- Connects two AA cells in series at one end of a remote's battery bay.
- Datum: midway between the cells' axes, at their height; y across, z toward the circuit board.
- Cells: axes at y ±7.7. One touches the bridge with its plus cap. A spring, 4.6 mm across, is soldered on for the other's minus end.
- The bay's roof is at z 7.4. The board above it lies from z 10.4 to 11.6. Both have holes of 2.3 mm at y ±11.7, and the bridge is soldered to the board there.
- Plastic ribs guard the plus contact: from y −3.1 to −4.7 and from −12.95 outward, both from z −1.8 up to the roof.
- The bay's end wall stands behind the bridge: it touches the bridge at the roof and is 0.13 mm clear at its foot.
- Current: 30 mA, 100 mA at most.
- Indoor use; it must take solder and not rust.
- One per remote, 200,000 a year.

Current is tiny, so stiffness and soldering decide. A flat blank of 0.5 mm DC01 steel, nickel-plated, needs one die and no bending.

Two plates, each 7.8 mm wide, stand behind the cells. A band 2.9 mm high joins them below the guard rib. The notch above the band clears that rib by 0.2 mm at the side and 0.3 mm below.

A tab 2 mm wide rises from each outer edge, through roof and board, and ends 0.8 mm above the board for the solder. Two tabs hold the plate in its place, and the bay's end wall behind it takes the cells' push.

The outline is symmetrical although only one side has guards. The blank therefore fits either way round, and the spring can go on either face.

The part in OpenSCAD (millimetres):

```openscad
// Cell bridge. It is drawn flat: X is the brief's y, Y is the brief's z, and Z = 0 is the middle of its thickness.
// REMOTE_BOARD_Z, AA_Z, BAY_TOP and GUARD_Z are heights from the remote's back; the cells' axes lie at AA_Z.

$fn = 96;

BOARD_T = 1.2;
REMOTE_BOARD_Z = 19.6;
AA_Z = 9.2;
BAY_TOP = 16.6;
GUARD_Z = 7.4;
CONTACT_T = 0.5;
CONTACT_W = 7.8;
CONTACT_TAB = 2;
CONTACT_TAB_Y = 11.7;
CORNER_R = 0.3;

both = true;

// The points of a half outline, followed by their mirror images.
function mirrored(points) = [
    each points,
    for (i = [len(points) - 1 : -1 : 0]) if (points[i][0] != 0) [-points[i][0], points[i][1]]
];

// A plate behind one cell or both, with a tab to the board at each outer edge; the bridge is notched for the guard. Y = 0 is the height of the cells' axes.
function contact_outline(both) =
    let (
        edge = CONTACT_TAB_Y + CONTACT_TAB / 2,
        low = -5,
        high = BAY_TOP - AA_Z,
        tip = REMOTE_BOARD_Z + BOARD_T + 0.8 - AA_Z,
        half = [
            [edge, low],
            [edge, tip],
            [edge - CONTACT_TAB, tip],
            [edge - CONTACT_TAB, high],
            [edge - CONTACT_W, high]
        ]
    )
    both ? mirrored([each half, [edge - CONTACT_W, GUARD_Z - AA_Z - 0.3]])
         : [each half, [edge - CONTACT_W, low]];

// Rounds the inner and outer corners of a flat shape.
module rounded(r) {
    offset(r = r) offset(r = -2 * r) offset(delta = r) children();
}

module plate() {
    translate([0, 0, -CONTACT_T / 2])
        linear_extrude(height = CONTACT_T)
            rounded(CORNER_R)
                polygon(contact_outline(both));
}

plate();
```
